As the backbone of a prosthetic shin, this part links a knee joint to a 34 mm tube and houses a hydraulic damper, which pushes knee and lower pivot apart with 7.4 kN; the foot adds up to 2,500 N, and 172 N·m at push-off. From the knee's height and the tube's axis, the knee axis lies 3 mm to the rear, with 19 mm bearing inserts whose flanges seat 32.5 mm to each side; the pivot lies 185 mm down and 5 mm forward, with 16 mm inserts seated at 30.8 mm, and the damper's 47 mm wide foot between them. The tube's top comes to 216 mm below the knee, a 24 mm high clamp of 38 mm bore closes round its seat, an electronics case needs four M3 threads in front, covers leave 84 mm of width at the knee, water must drain, and 1,000 are built a year. The front wall's top edge, 5 mm below the knee, bears the knee's stop bridge, which two countersunk M5 screws hold from in front, 13 mm below the knee and 7 mm to each side. A charging lid needs two M3 threads 33 mm apart in the sloping back wall, with a 6 mm hole between them for its coil's lead. The case's leads enter by two 10 mm holes low in front, and the tube's M8 jack needs a hole in the floor over the tube.

A deep, thin-walled channel with a tube seat would waste most of a billet. At 1,000 a year I cast it in A356 by the lost-wax process, have it heat-treated to T6 and machine only the fits, holes and slit.

The side walls run from 3.2 mm at the bottom to 5.7 mm at the knee, with 1° of draft. They thicken inward where the load enters: 8.7 mm at the knee's bores and 7 mm at the pivot's. Half the damper's force there gives 3.7 kN / (16 x 7) = 33 MPa of bearing pressure. The bosses stand 47.6 mm apart and clear the damper's foot by 0.3 mm a side. Along the wall they run out toward each other in ramps.

The tube enters 48 mm into a 34.05 mm bore. Its lower end is a 38 mm sleeve with a 2 mm slit, which the clamp closes. Windows in front and in both side walls save weight and let the damper's heat out. The upper one in front only saves weight, as the electronics case covers it. Two 5 mm holes drain the floor.

The part in FreeCAD (millimetres):

```python
"""Frame."""

import math
import FreeCAD as App
import Part
from FreeCAD import Vector

KNEE_X, KNEE_Z = 3, 597
PIVOT_X, PIVOT_DROP = -5, 185
INSERT_D = 19
INSERT_FLANGE_D = 25
INSERT_SEAT_Y = 32.5
FRAME_WALL, FRAME_DRAFT, FRAME_FRONT, FRAME_HALF, FRAME_BACK, BACK_Z, BACK_SLOPE = 4.4, 1, -30, 32.7, 44.6, -183, 20
CHEEK_R, LEDGE_Y, FRAME_BACK_TOP, NECK_R = 17.5, -5, -162, 20.5
FRAME_ROWS = [(-204, 12, -14, 17, 15.5, 3.2, 3.8), (-160, 16, -18, 30, 14.5, 3.2, 3.8), (-92, 24, -22, 31, 15.5, 3.9, FRAME_WALL), (18, 27, -24, 32, 16.5, 5.7, FRAME_WALL)]
FRAME_WAIST = [(5.5, -25, 30), (5.5, -54, 40), (25.5, -92, 20), (27, -158, 18)]
FRAME_WINDOW = [(-11, -84, 8), (11, -102, 12), (11, -152, 10), (-11, -152, 10)]
FRONT_WINDOWS = [(18, 72, -126), (26, 38, -56)]  # width, length, middle
CABLE_HOLE_Y, CABLE_HOLE_Z, CABLE_HOLE_D, COIL_HOLE_D = 7, -197, 10, 6  # the leads' plugs pass through them
DRAIN_D, DRAIN_RISE = 5, 2.8  # square to the funnel's sides, they fall outward from the floor over the tube
BOSS_Y, BOSS_FRONT, BOSS_TOP, BOSS_RAMPS, PIVOT_HUB_D = 23.8, -18, -155, (42, 30), 23  # the walls thicken inward to this at both bores; the damper's foot passes between them
PIVOT_INSERT_D = 16
PIVOT_SEAT_Y = 30.8
BRIDGE_SCREW_X = 7
BRIDGE_SCREW_Y = -13
CASE_Y = -44
CASE_SCREW_X = 16
CASE_SCREW_Y = 33
COIL_SCREW_Y = 16.5
TUBE_D = 34
TUBE_TOP = 381
SEAT_Z = 333
SEAT_SLEEVE_D = 38
SEAT_BORE = TUBE_D + 0.05
SEAT_TOP = 384
SLIT_W = 2
SLIT_L = 18
JACK_D = 8.2
CLAMP_H = 24
CLEARANCE = {1.6: 1.8, 3: 3.4, 4: 4.5, 5: 5.5, 6: 6.6, 8: 9, 10: 11}
COUNTERSINK = 2.24
CLEAR_ABOVE = 1.5


def rounded_wire(corners):
    """A closed wire in the xy plane through corners (x, y) or (x, y, radius)."""
    ends = []
    for before, here, after in zip([corners[-1], *corners], corners, [*corners[1:], corners[0]]):
        p, r = Vector(*here[:2]), here[2] if len(here) > 2 else 0
        if not r:
            ends.append((p, None, p))
            continue
        a, b = (Vector(*before[:2]) - p).normalize(), (Vector(*after[:2]) - p).normalize()
        half = math.acos(max(min(a.dot(b), 1), -1)) / 2
        ends.append((p + a * (r / math.tan(half)), p + (a + b).normalize() * (r / math.sin(half) - r), p + b * (r / math.tan(half))))
    edges = []
    for (start, middle, end), following in zip(ends, [*ends[1:], ends[0]]):
        if middle is not None:
            edges.append(Part.Arc(start, middle, end).toShape())
        if (following[0] - end).Length > 1e-6:
            edges.append(Part.LineSegment(end, following[0]).toShape())
    return Part.Wire(edges)


def slab(outline, y0, y1):
    """A side outline (x, z), drawn out from y0 to y1."""
    face = Part.Face(outline)
    face.Placement = App.Placement(Vector(0, y0, 0), App.Rotation(Vector(1, 0, 0), 90))
    return face.extrude(Vector(0, y1 - y0, 0))


def drill(piece, at, along, *stages, sink=0):
    """Cuts a hole into the piece: stages of (diameter, depth), and a 90 degree countersink of that diameter."""
    outline, depth = [((sink or stages[0][0]) / 2, -CLEAR_ABOVE)], 0
    if sink:
        depth = (sink - stages[0][0]) / 2
        outline += [(sink / 2, 0), (stages[0][0] / 2, depth)]
    for k, (d, end) in enumerate(stages):
        outline += [(d / 2, depth)] * bool(k) + [(d / 2, end)]
        depth = end
    outline = [(0, -CLEAR_ABOVE), *outline, (0, depth), (0, -CLEAR_ABOVE)]
    profile = Part.Face(Part.makePolygon([Vector(r, 0, z) for r, z in outline]))
    tool = profile.revolve(Vector(0, 0, 0), Vector(0, 0, 1), 360)
    tool.Placement = App.Placement(Vector(*at), App.Rotation(Vector(0, 0, 1), Vector(*along)))
    return piece.cut(tool)


def corners(x, y):
    return [(a * x, b * y) for a, b in ((1, 1), (-1, 1), (-1, -1), (1, -1))]


def inset_points(points, by):
    """A half outline from the front (y = 0) to the rear, moved inward."""
    out = []
    for before, here, after in zip([(points[1][0], -points[1][1]), *points], points, [*points[1:], None]):
        ways = [(Vector(*b) - Vector(*a)).normalize() for a, b in ((before, here), (here, after)) if b]
        mean = sum(ways, Vector()).normalize()
        reach = by / max(mean.dot(ways[0]), 0.8)
        out.append((here[0] + mean.y * reach, here[1] - mean.x * reach))
    return out


def wall_placement(origin, x_dir, z_dir):
    """The frame of a wall, with z along its outward normal."""
    z_dir.normalize()
    return App.Placement(origin, App.Rotation(x_dir, z_dir.cross(x_dir), z_dir, "ZXY"))


DRAFT = math.tan(math.radians(FRAME_DRAFT))
FRONT = wall_placement(Vector(FRAME_FRONT, 0, 0), Vector(0, -1, 0), Vector(-1, 0, -DRAFT))  # the frame's front wall
BACK = wall_placement(Vector(FRAME_BACK, 0, BACK_Z), Vector(0, 1, 0), Vector(1, 0, -math.tan(math.radians(BACK_SLOPE))))  # its sloping back wall
CASE_SCREWS = corners(CASE_SCREW_X, CASE_SCREW_Y)
UP = (0, 0, 1)
SLEEVE_Z, FRAME_FOOT, FRAME_NECK_Z, FRAME_FLOOR_Z = (z - KNEE_Z for z in (SEAT_Z, SEAT_Z + CLAMP_H, TUBE_TOP, SEAT_TOP))


def frame_section(z, half_outline, radius):
    wire = rounded_wire([(x, y, radius) for x, y in half_outline + [(x, -y) for x, y in half_outline[::-1]]])
    wire.translate(Vector(0, 0, z))
    return wire


def frame_outlines():
    """Height, half outline, corner radius, and wall at the sides and in front: from the tube's end to the knee."""
    flat = NECK_R * math.tan(math.radians(22.5))
    rows = [(FRAME_NECK_Z, [(-NECK_R, flat), (-flat, NECK_R), (flat, NECK_R), (NECK_R, flat)], NECK_R - 3, *FRAME_ROWS[0][-2:])]
    for z, front_half, side_from, side_to, back_half, *walls in FRAME_ROWS:
        front, half = FRAME_FRONT - z * DRAFT, FRAME_HALF + z * DRAFT
        back = FRAME_BACK + (min(z, FRAME_ROWS[1][0]) - BACK_Z) * math.tan(math.radians(BACK_SLOPE)) + max(z - FRAME_ROWS[1][0], 0) * DRAFT
        rows.append((z, [(front, front_half), (side_from, half), (side_to, half), (back, back_half)], 8, *walls))
    return rows


def frame_body():
    """The frame's tapered body before its scoop."""
    rows = [row[:3] for row in frame_outlines()]
    return Part.makeLoft([frame_section(*row) for row in [(FRAME_FOOT, *rows[0][1:]), *rows]], True, True)


def frame_bosses(hand):
    """One wall's bosses: round the knee's bore, and round the pivot's down to the funnel. Both run out in ramps."""
    outer, (upper, lower) = FRAME_HALF + 1, BOSS_RAMPS
    outlines = [[(BOSS_Y, end), (BOSS_Y, z), (outer, z + ramp), (outer, end), (BOSS_Y, end)] for z, ramp, end in ((-CHEEK_R, -upper, 4 * CHEEK_R), (BOSS_TOP, lower, FRAME_NECK_Z))]
    return [Part.Face(Part.makePolygon([Vector(BOSS_FRONT, hand * y, z) for y, z in outline])).extrude(Vector(KNEE_X + CHEEK_R + 0.5 - BOSS_FRONT, 0, 0)) for outline in outlines]


def frame_room():
    """The room in the frame. Its funnel stands on the floor over the tube."""
    sections = []
    for k, (z, outline, radius, wall, front_wall) in enumerate(frame_outlines()):
        front, side_from, side_to, back = inset_points([(outline[0][0], 0), *outline, (outline[-1][0], 0)], wall)[1:-1]
        if k:
            front, back = (outline[0][0] + front_wall, front[1]), (outline[-1][0] - FRAME_WALL, back[1])
        sections.append(frame_section(z + (FRAME_FLOOR_Z - FRAME_NECK_Z) * (k < 2), [front, side_from, side_to, back], radius - wall))
    top = sections[-1].copy()
    top.translate(Vector(0, 0, 2 * CHEEK_R))
    room = Part.makeLoft([*sections, top], True, True)
    for boss in frame_bosses(1) + frame_bosses(-1):
        room = room.cut(boss)
    return room


def frame_scoop():
    """The side outline of all that is cut away over the ledge, round the cheeks and behind the damper."""
    ahead, behind = (FRONT.multVec(Vector(0, LEDGE_Y, z)) for z in (40, -FRAME_WALL - 2))
    rear = KNEE_X + CHEEK_R
    return rounded_wire([(ahead.x, ahead.z), (behind.x, behind.z), (-17, CHEEK_R, 12), (rear, CHEEK_R, CHEEK_R), (rear, -7, 14), *FRAME_WAIST,
                         (46, FRAME_BACK_TOP, 8), (90, FRAME_BACK_TOP), (90, 50), (ahead.x, 50)])


def front_windows():
    windows = []
    for width, length, middle in FRONT_WINDOWS:
        face = Part.Face(rounded_wire([(x, y, width / 2) for x, y in corners(width / 2, length / 2)]))
        face.Placement = FRONT * App.Placement(Vector(0, middle, -2 * FRAME_WALL), App.Rotation())
        windows.append(face.extrude(Vector(-50, 0, 0)))
    return windows


def at_hub_foot(point, hand):
    """Whether a point lies on the side of a pivot hub, below its end face."""
    y = hand * point.y
    radius = PIVOT_HUB_D / 2 + 2 * (PIVOT_SEAT_Y - y) / (PIVOT_SEAT_Y - BOSS_Y)
    return BOSS_Y + 0.1 < y < PIVOT_SEAT_Y - 0.1 and abs(math.hypot(point.x - PIVOT_X, point.z + PIVOT_DROP) - radius) < 0.01


def frame_blank():
    """The frame as it is cast. Its windows lighten it, and all but the upper front one, which the electronics case covers, let the damper's heat out."""
    blank = frame_body()
    for hand in (1, -1):  # a hub round each of the pivot's bores
        hub = Part.makeCone(PIVOT_HUB_D / 2, PIVOT_HUB_D / 2 + 2, PIVOT_SEAT_Y - BOSS_Y, Vector(PIVOT_X, hand * PIVOT_SEAT_Y, -PIVOT_DROP), Vector(0, -hand, 0))
        blank = blank.fuse(hub).removeSplitter()
        blank = blank.makeFillet(1, [e for e in blank.Edges if e.Vertexes and all(at_hub_foot(v.Point, hand) for v in e.Vertexes)])
    sleeve = Part.makeCylinder((SEAT_SLEEVE_D - 0.04) / 2, FRAME_FOOT - SLEEVE_Z, Vector(0, 0, SLEEVE_Z))
    blank = blank.fuse(sleeve).removeSplitter()
    blank = blank.cut(frame_room())
    blank = drill(blank, (0, 0, SLEEVE_Z), UP, (SEAT_BORE, FRAME_NECK_Z - SLEEVE_Z))
    for outline in (frame_scoop(), rounded_wire(FRAME_WINDOW)):
        blank = blank.cut(slab(outline, -50, 50))
    for window in front_windows():
        blank = blank.cut(window)
    return blank


BRIDGE_SCREWS = [(x, BRIDGE_SCREW_Y) for x in (-BRIDGE_SCREW_X, BRIDGE_SCREW_X)]
FRAME_THREADS = [*(((x, CASE_Y + y), FRONT) for x, y in CASE_SCREWS), *(((0, y), BACK) for y in (-COIL_SCREW_Y, COIL_SCREW_Y))]  # M3
FRAME_HOLES = [*((at, FRONT, CLEARANCE[5], COUNTERSINK * 5) for at in BRIDGE_SCREWS), *(((x, CABLE_HOLE_Z), FRONT, CABLE_HOLE_D, 0) for x in (-CABLE_HOLE_Y, CABLE_HOLE_Y)), ((0, 0), BACK, COIL_HOLE_D, 0)]
FUNNEL = Vector(0, FRAME_HALF + FRAME_ROWS[0][0] * DRAFT - NECK_R, FRAME_ROWS[0][0] - FRAME_NECK_Z).normalize()  # up its inner side
DRAINS = [((0, hand * (NECK_R + FUNNEL.y * DRAIN_RISE), FRAME_NECK_Z + FUNNEL.z * DRAIN_RISE), (0, -hand * FUNNEL.z, FUNNEL.y), 2 * FRAME_WALL) for hand in (1, -1)]  # mouth, way in, depth

frame = frame_blank()
frame = drill(frame, (0, 0, SLEEVE_Z), UP, (SEAT_BORE, 1), (JACK_D, FRAME_FLOOR_Z - SLEEVE_Z + 1), sink=SEAT_BORE + 1)

# the clamp closes this slit
r = SLIT_W / 2
low, high = SLEEVE_Z - SLIT_L, SLEEVE_Z + SLIT_L - r
slit_end = Part.Arc(Vector(0, -r, high), Vector(0, 0, high + r), Vector(0, r, high)).toShape()
slit_sides = Part.makePolygon([Vector(0, r, high), Vector(0, r, low), Vector(0, -r, low), Vector(0, -r, high)])
frame = frame.cut(Part.Face(Part.Wire([slit_end, *slit_sides.Edges])).extrude(Vector(NECK_R, 0, 0)))

for hand in (1, -1):
    frame = drill(frame, (KNEE_X, hand * (INSERT_SEAT_Y + 1), 0), (0, -hand, 0), (INSERT_FLANGE_D + 0.5, 1), (INSERT_D, 12))
    frame = drill(frame, (PIVOT_X, hand * PIVOT_SEAT_Y, -PIVOT_DROP), (0, -hand, 0), (PIVOT_INSERT_D, 12))
for mouth, way, depth in DRAINS:
    frame = drill(frame, mouth, way, (DRAIN_D, depth))
for at, wall, d, sink in [*FRAME_HOLES, *((at, wall, 3, 0) for at, wall in FRAME_THREADS)]:
    frame = drill(frame, wall.multVec(Vector(*at)), wall.Rotation.multVec(Vector(0, 0, -1)), (d, FRAME_WALL + 3), sink=sink)

result = frame.removeSplitter()
Part.show(result)
```
